- Wires and hoses pass through the middle of a robot's roll joint as one bundle, 12 mm across. This part holds the bundle exactly on the joint's axis, so that turning only twists it.
- It stands on a flat flange square to the axis, held by one of the flange's own M4 screws, 24 mm from the axis.
- The bundle comes out of a 20 mm hole in the flange's centre and is held with cable ties, about 13 mm above the flange.
- The space round the flange is 68 mm across for the first 5 mm, then 56 mm.
- The joint turns ±270°. The bundle pulls and twists lightly each time.
- 800 a year, one per arm.

The bundle's centre must lie 24 mm from the screw. With a radius of 6 mm, the face it rests on must be 24 − 6 = 18 mm from the screw. That one size makes the part work.

A small angle of 1.5 mm DC01 does it: laser-cut, bent once and zinc-plated. The strip is 9 mm wide. The foot has a 4.5 mm hole and runs 6 mm past it, which stays inside the 68 mm space. The leg stands 18 mm high, so there is room for a tie at 13 mm.

A slot of 4.6 × 2.2 mm in the leg, 9.5 mm up, is for bundles that cross the leg, as on other posts of this robot. Here the bundle runs along the leg, and the tie goes round both.

The inner bend radius equals the sheet's thickness, which soft DC01 takes without cracking. The burrs are tumbled off, since wires and soft hoses lie against the edges.

The model, in CadQuery:

```python
"""Axis post. Holds wires and hoses on the roll joint's axis, so that the joint only twists them.

The origin is the middle of the screw's hole, on the flange; z points away from the flange, and the joint's axis stands at x = 24.
"""

import cadquery as cq

CLEAR = {2: 2.2, 3: 3.4, 4: 4.5, 5: 5.5, 6: 6.6, 8: 9.0, 10: 11.0}
BACK_PCD = 48
TIE_W = 9
TIE_T = 1.5
TIE_HEEL = 6
TIE_POST = 18
TIE_SLOT = (2.2, 4.6)
TIE_SLOT_Z = 9.5
AXIS_FOOT = BACK_PCD / 2 - 6  # brings a 12 mm bundle onto the axis


def angle(foot, leg, t, width):
    """A sheet bent square with an inner radius of t; the outer corner is the origin, the foot runs to -x, the leg to +z."""
    return (
        cq.Workplane("XZ")
        .moveTo(-foot, 0)
        .lineTo(-2 * t, 0)
        .tangentArcPoint((0, 2 * t), relative=False)
        .lineTo(0, leg)
        .lineTo(-t, leg)
        .lineTo(-t, 2 * t)
        .tangentArcPoint((-2 * t, t), relative=False)
        .lineTo(-foot, t)
        .close()
        .extrude(width / 2, both=True)
    )


foot = AXIS_FOOT

hole = cq.Workplane("XY").circle(CLEAR[4] / 2).extrude(TIE_T, both=True)
slot = cq.Workplane("XY").box(3 * TIE_T, TIE_SLOT[1], TIE_SLOT[0]).translate((foot, 0, TIE_SLOT_Z))

result = (
    angle(foot + TIE_HEEL, TIE_POST, TIE_T, TIE_W)
    .translate((foot, 0, 0))
    .cut(hole)
    .cut(slot)
)
```
